We need the lengthwise rail that carries one side of the two tanks in the tractor's upper frame. It fits between two upright posts, each 40 mm wide across the tractor, whose facing sides are 755 mm apart. Measure from the front post's face. Two 50 mm square cross ties meet the rail's inner side, centred 65 and 720 mm back and at the rail's mid height. They bring 0.6 kN each from the full tanks; allow three times that for shocks. The hood is held to the outer side by M6 screws at 20, 95, 375 and 655 mm, also at mid height. The outer side must lie flush with the posts, since the hood's 10 mm shims sit on both. It lives in damp and dust under the hood. We build 60 a year, for left and right.

At 60 a year, a sawn length of hollow section is the cheapest rail that gives flat faces on all sides. I choose 40 x 50 x 5 mm in S235. The 40 mm matches the posts, so the outer faces line up, and the 50 mm gives the ties their full height to weld to.

Strength doesn't decide it: 1.8 kN at 65 mm from a post is about 115 Nm, or 12 MPa. The wall is 5 mm for the hood's screws. M6 threads are tapped straight into it and get five turns, so no nuts are needed inside a closed tube.

The four holes lie on the middle of the outer face, so the same rail, turned over, serves the other side. It is cut to 755 mm, drilled and tapped in a jig, and powder coated with the welded frame.

CAD program (CadQuery, mm):

```python
"""Sill rail, built along z from the front post's face, with its outer side towards +x.

SILL_SCREW_Y and POST_Y are measured from the tractor's grille; the rail fits between the last two posts.
"""

import cadquery as cq

SILL_SCREW_Y = (1545, 1620, 1900, 2180)
TUBE, TUBE_W, TUBE_WALL = 50, 40, 5  # posts and rails are the narrower across the tractor
POST_Y = (682, 1500, 2305)


def box_section(w, h, wall, length):
    outer = cq.Workplane("XY").rect(w, h).extrude(length).edges("|Z").fillet(1.5 * wall)
    inner = (
        cq.Workplane("XY")
        .rect(w - 2 * wall, h - 2 * wall)
        .extrude(length)
        .edges("|Z")
        .fillet(0.5 * wall)
    )
    return outer.cut(inner)


start = POST_Y[1] + TUBE / 2
rail = box_section(TUBE_W, TUBE, TUBE_WALL, POST_Y[2] - POST_Y[1] - TUBE)
screw_holes = (
    cq.Workplane("YZ", origin=(TUBE_W / 2, 0, 0))
    .pushPoints([(0, y - start) for y in SILL_SCREW_Y])
    .circle(6 / 2)
    .extrude(-TUBE_WALL)
)

result = rail.cut(screw_holes)
```
